A spraying drone's flight controller needs a seat over the round opening in the body's upper deck. Datum: the centre of that opening, on the deck's upper face; x forward, y left.

- The opening is 168 mm across. The deck has M3 nuts at (±28, ±93).
- The controller measures 56 mm along x, 76 mm along y and 16 mm high, weighs 90 g and is taped on flat at the centre. It contains gyros.
- Its sockets face ±x. Their leads drop into the opening, which must stay free beyond x = ±45.
- Other modules start at x = ±95, and the cover's screw wells at y = ±115.
- Rotors have two blades each and turn at 2,100 rpm (hover, tank empty) to 4,200 rpm; landings reach 3 g.
- The space is closed and dry.
- 3,000 a year.

The part has to bridge a 168 mm hole, stay narrow enough for the leads and give the gyros a flat seat. A plain sheet can do this if it is thick enough, as the paragraph on shaking shows. It is 4 mm 6061-T6, laser-cut, so there is no tool to pay for, and anodised.

It is 204 mm long, which takes it past the opening to the four nuts with 9 mm of edge beyond each hole's centre. At 80 mm wide it carries the 56 mm controller and ends at x = ±40, so leads can turn straight down on both sides. The screw holes are 3.4 mm and the corners have a 10 mm radius.

Twelve slots of 24 x 5 mm lie beyond the controller's ends, clear of its tape. They take out about 8% of the sheet.

Load is no issue: 90 g at 3 g is under 3 N. Shaking is one: the rotors' turns bring 35 to 70 Hz and their blades 70 to 140 Hz. Taken as a beam between its screws, a 1.5 mm sheet with the controller on it resonates at about 50 Hz if its ends can tilt and about 100 Hz if they can't, so it would magnify what the gyros feel. The tray is therefore 4 mm thick, which lifts even the lower figure to about 180 Hz and adds 100 g. With that lower figure it still magnifies the blades' shaking about 1.2 times at 70 Hz, in hover with the tank empty, and about 2.5 times at 140 Hz, at full speed.

The sheet can still flex over the opening, so its response from 35 to 140 Hz has to be tested with the controller on it.

The model, in FreeCAD:

```python
"""Tray."""

import FreeCAD as App
import Part
from FreeCAD import Vector

BOTH = (-1, 1)
CLEAR = {3: 3.4, 4: 4.5, 5: 5.5, 6: 6.6}  # clearance holes
PLATE_T = 2
TRAY_T = 4  # keeps its resonance above the blades' 140 Hz
TRAY = (80, 204)
TRAY_SCREWS = [(a * 28, b * 93) for a in BOTH for b in BOTH]


def pierce(shape, points, d, depth=PLATE_T):
    return shape.cut([Part.makeCylinder(d / 2, depth, Vector(x, y, 0)) for x, y in points])


def slot(x, y, length, width, depth):
    r = width / 2
    a = length / 2 - r
    wire = Part.Wire([
        Part.LineSegment(Vector(x - a, y - r, 0), Vector(x + a, y - r, 0)).toShape(),
        Part.Arc(Vector(x + a, y - r, 0), Vector(x + a + r, y, 0), Vector(x + a, y + r, 0)).toShape(),
        Part.LineSegment(Vector(x + a, y + r, 0), Vector(x - a, y + r, 0)).toShape(),
        Part.Arc(Vector(x - a, y + r, 0), Vector(x - a - r, y, 0), Vector(x - a, y - r, 0)).toShape(),
    ])
    return Part.Face(wire).extrude(Vector(0, 0, depth))


tray = Part.makeBox(*TRAY, TRAY_T, Vector(-TRAY[0] / 2, -TRAY[1] / 2, 0))
tray = tray.makeFillet(10, [e for e in tray.Edges if e.BoundBox.ZLength > TRAY_T / 2])
tray = tray.cut([
    slot(x, y + row, 24, 5, TRAY_T)
    for y in (-62, 62)
    for x in (-16, 16)
    for row in (-13, 0, 13)
])
tray = pierce(tray, TRAY_SCREWS, CLEAR[3], TRAY_T)

result = tray
Part.show(result)
```
